This lid closes a white, drum-shaped ward robot that is wiped daily; 20 are made a year. Heights count from the drum's rim. A metal disc of 207 radius, top at 5, carries all mast loads; a foam gasket surrounds it to radius 218. Through the lid pass six 8 mm screw shoulders at radius 200, every 60°; two 20 mm post spigots at (±69, −166); four M4 screws at (±55, −52), (0, −170) and (0, −152); four 16 mm cable glands at (−32, −128), (28, −118) and (±20, 20); and a 22 mm stop button at (0, 165). The button is clamped to the lid alone, over a 34 mm hole in the disc, and must bear a push of 150 N. Shoulders and spigots stand on the disc and leave 5 mm for the lid's floor and a 2.5 mm rubber washer. Such washers also seal glands and button; O-rings and rubber pads seal the M4 screws, which come from below into blind holes. The drum's neck has a radius of 234, and a bead of 250 radius tops out at −28.5. At the front (−y) a camera looks out of a slot 167 wide, from −28 to −5, and needs a free view; its lenses lie at y = −219, at a height of −16.5. Spilled water must not enter or stay.

The disc carries the mast's loads, so the lid is little more than a washable skin. On its own it bears only the push on the stop button: 150 N on the washer's mean diameter of 25.5 mm, 4.25 mm inside the edge of the disc's hole. Taken as a loose ring from 22.3 to 34 mm, the 3 mm floor sees 6 × 150 × 4.25 / (2π × 3² × 11.15 × ln(34/22.3)) = 14 MPa, and HDPE yields at about 25 MPa. Thermoformed HDPE matches a white plastic drum, and one raised tool is affordable at 20 a year. The wall is drawn 3 mm throughout, but forming thins the sheet. The dish has about 12% more surface than plan, so a 3 mm sheet would leave some 2.7 mm there, and take over half of the washers' 0.5 mm squeeze. The lid is therefore formed from 3.5 mm sheet, which leaves about 3.1 mm in the dish; the skirt is stretched more and comes out thinner, which a skin can bear.

The floor lies flat on the disc and gasket, inside a rim 19 mm higher, so a spill collects in a dish. Four 8 mm drains run down at 45° from the dish's corner. They lie outside the gasket and come out under the skirt, so the water runs down the outside of the drum's neck.

The skirt steps outward on its way down, with 3° of draft so that it leaves the tool. It ends in a brim of 249 mm radius, 4.5 mm above the bead. At the front the brim rises by 18 mm into a peak that frees the camera's view and shades it; upward the view ends at about 10°.

The holes have 0.3 to 1 mm of play, since formed sheet shrinks unevenly. The rubber seals on the dish's floor cover it.

CAD program (CadQuery, mm):

```python
"""Lid. Heights count from the ground under the robot: the drum's rim, zero in the brief, lies at NECK_TOP."""

from math import cos, radians, sin, sqrt, tan
import cadquery as cq

SIDES = (1, -1)
CLEAR = {3: 3.4, 4: 4.5, 5: 5.5, 6: 6.6, 8: 9, 10: 11}
NECK_TOP = 1040
LID_T, LID_TOP, DISH_R, LID_DRAFT = 3, 1067, 221, 3
SKIRT = ((238, 1055), (240, 1045), (242.5, 1016))  # radius and lower end of each step
SKIRT_STEP, BRIM_ROOT, DISH_ROOT = 4, 2.5, 4
BRIM_R, BRIM_Z = 249, 1016
PEAK_Z, PEAK_ARCH_R, PEAK_BLEND, PEAK_R, PEAK_Y = 1034, 1000, 150, 218, -62
LID_BUSH_HEAD = 1
BACKING_T = 4
GASKET_T = LID_BUSH_HEAD + BACKING_T
DISH_Z = NECK_TOP + GASKET_T + LID_T
DRAIN_D, DRAIN_ANGLES, DRAIN_SLOPE = 8, range(45, 360, 90), 45  # from the dish's corner to under the skirt, clear of the camera's slot in front and of the drum's openings at the rear
LID_SCREW_R = 200
LID_SHOULDER_D = 8
LID_SCREWS = [(LID_SCREW_R * cos(radians(a)), LID_SCREW_R * sin(radians(a))) for a in range(0, 360, 60)]
STOP_AT = (0, 165)  # the stop button stands in the dish, where a hand reaches it from every side
LID_LEADS = [(-32, -128), (28, -118), (20, 20), (-20, 20)]
GLAND_D = 16
MAST_X = 69
MAST_Y = -166
SPIGOT_D = 20
MAST_POSTS = [(side * MAST_X, MAST_Y) for side in SIDES]
FORK_SCREWS = [(0, -170), (0, -152)]
ROUTER_FRONT = -76
ROUTER_BASE = 48
ROUTER_SCREWS = [(x * 55, ROUTER_FRONT + ROUTER_BASE / 2) for x in SIDES]
PANEL_HOLE_D = 22.3


def on_wall(angle, z, r):
    """A place on the drum's wall: z points out, y up."""
    return (
        cq.Location((0, 0, 0), (0, 0, 1), angle)
        * cq.Location((0, -r, z))
        * cq.Location((0, 0, 0), (1, 0, 0), 90)
    )


DISH_CORNER = DISH_R + LID_T - (LID_T + DISH_ROOT) * tan(radians(45 - LID_DRAFT / 2))
DRAINS = [
    on_wall(angle, DISH_Z + DISH_ROOT, DISH_CORNER) * cq.Location((0, 0, 0), (1, 0, 0), DRAIN_SLOPE)
    for angle in DRAIN_ANGLES
]


def lid_form(grown=0):
    """All that lies under the lid's underside, or, grown by its thickness, under its top: dish, stepped rim, brim and peak."""
    reach, foot = PEAK_R - PEAK_Y + 20, BRIM_Z - 20
    top, floor = LID_TOP - LID_T, DISH_Z - LID_T
    steps, start = [], top
    for r, z in SKIRT:
        steps += [(r - LID_T - (start - z) * tan(radians(LID_DRAFT)), start), (r - LID_T, z)]
        start = z - SKIRT_STEP
    steps[-1] = (r - LID_T + (z - foot) * tan(radians(LID_DRAFT)), foot)
    half = [(DISH_R + LID_T, floor), (DISH_R + LID_T + (top - floor) * tan(radians(LID_DRAFT)), top), *steps]

    # the peak's arch runs into the flat brim through a blend on each side
    brim_top = BRIM_Z + grown
    arch_z = PEAK_Z - PEAK_ARCH_R
    blend_r = PEAK_ARCH_R + PEAK_BLEND
    blend_z = BRIM_Z + PEAK_BLEND - arch_z
    blend_x = sqrt(blend_r**2 - blend_z**2)
    share = (PEAK_ARCH_R + grown) / blend_r
    touch_x, touch_z = blend_x * share, arch_z + blend_z * share
    brim = (
        cq.Workplane("XZ")
        .moveTo(-reach, foot)
        .lineTo(-reach, brim_top)
        .lineTo(-blend_x, brim_top)
        .tangentArcPoint((-touch_x, touch_z), relative=False)
        .threePointArc((0, PEAK_Z + grown), (touch_x, touch_z))
        .tangentArcPoint((blend_x, brim_top), relative=False)
        .lineTo(reach, brim_top)
        .lineTo(reach, foot)
        .close()
        .extrude(reach)
        .union(
            cq.Workplane("XY", origin=(0, 0, foot))
            .box(2 * reach, reach, brim_top - foot, centered=(True, False, False))
        )
    )

    # the section starts beyond the axis and is trimmed there once it has grown
    section = (
        cq.Sketch()
        .polygon([(-DISH_R, floor), *half, (-DISH_R, foot), (-DISH_R, floor)])
        .vertices(">Y")
        .fillet(LID_T)
        .reset()
        .vertices(cq.selectors.NearestToPointSelector((DISH_R + LID_T, floor, 0)))
        .fillet(LID_T + DISH_ROOT)
        .reset()
    )
    if grown:
        section = section.wires().offset(grown).reset().clean()
    section = section.push([(reach, DISH_Z)]).rect(2 * reach, 2 * reach, mode="i").reset()

    form = cq.Workplane("YZ").placeSketch(section).revolve(360, (0, 0, 0), (0, 1, 0)).union(brim)
    # the root of the brim and peak, all round the skirt
    root = cq.selectors.BoxSelector(
        (-BRIM_R, -BRIM_R, BRIM_Z - 0.1), (BRIM_R, BRIM_R, PEAK_Z + grown + 1)
    )
    return form.edges("not %LINE").edges(root).fillet(LID_T + BRIM_ROOT - grown)


def lid_outline(z, height):
    """The lid's outline from above, as a block."""
    return (
        cq.Workplane("XY", origin=(0, 0, z))
        .circle(BRIM_R)
        .extrude(height)
        .union(cq.Workplane("XY", origin=(0, PEAK_Y, z)).circle(PEAK_R).extrude(height))
    )


def lid_holes():
    """The holes in the lid's dish, by diameter."""
    return {
        CLEAR[LID_SHOULDER_D]: LID_SCREWS,
        CLEAR[4]: ROUTER_SCREWS + FORK_SCREWS,
        GLAND_D + 0.5: LID_LEADS,
        SPIGOT_D + 0.5: MAST_POSTS,
        PANEL_HOLE_D: [STOP_AT],
    }


lid = lid_form(LID_T).cut(lid_form()).intersect(lid_outline(BRIM_Z - 5, LID_TOP - BRIM_Z + 10))
for d, places in lid_holes().items():
    lid = lid.cut(
        cq.Workplane("XY", origin=(0, 0, DISH_Z)).pushPoints(places).circle(d / 2).extrude(-2 * LID_T)
    )
drain = cq.Solid.makeCylinder(DRAIN_D / 2, DISH_ROOT + 2 * LID_T)
lid = lid.cut(cq.Workplane("XY").newObject([drain.moved(place) for place in DRAINS]))

result = lid
```
